A 25 mm drive shaft has an M6 thread, 15 mm deep, in each end. At one end it carries a pinion, at the other it sits in a reducer's hollow shaft. Between the two the shaft has a 31 mm collar, which butts against the hollow shaft and, through a bearing's inner ring and a spacer, backs the pinion. We want one retaining piece that suits both ends and stops shaft and pinion walking along.

Measured from the shaft's axis, both bores have a keyway whose corners reach a radius of 16.3 mm. The pinion's hub is 45 mm across, the hollow shaft only 40 mm, and it turns inside a fixed housing flush with its end. Each shaft end lies 0.5 mm below the face you bear on.

Spur teeth give little thrust; allow 200 N. Eighty a year.

A plain disc is enough: it bears on the hub around the bore, and one M6 screw draws it toward the shaft. The shaft end lies 0.5 mm low, so the disc seats on the hub first.

Its diameter has two limits. It must reach past the keyways, whose corners lie 16.3 mm from the axis, to have an unbroken rim to bear on. It must also stay within the 40 mm hollow shaft, or it would rub on the fixed housing. At 34 mm it passes the keyway by 0.7 mm and stays 3 mm inside the hollow shaft's edge.

The disc is 4 mm thick, with a 6.6 mm hole. An M6 x 16 screw then reaches about 11.5 mm into the shaft. Laser-cut DC01, tumbled and zinc plated, needs no machining.

The model, in CadQuery:

```python
"""End washer."""

import cadquery as cq

CLEAR = {4: 4.5, 5: 5.5, 6: 6.6, 8: 9, 10: 11, 12: 13.5, 16: 17.5}
END_WASHER_D, END_WASHER_T = 34, 4

result = (
    cq.Workplane("XY")
    .circle(END_WASHER_D / 2)
    .circle(CLEAR[6] / 2)
    .extrude(END_WASHER_T)
)
```
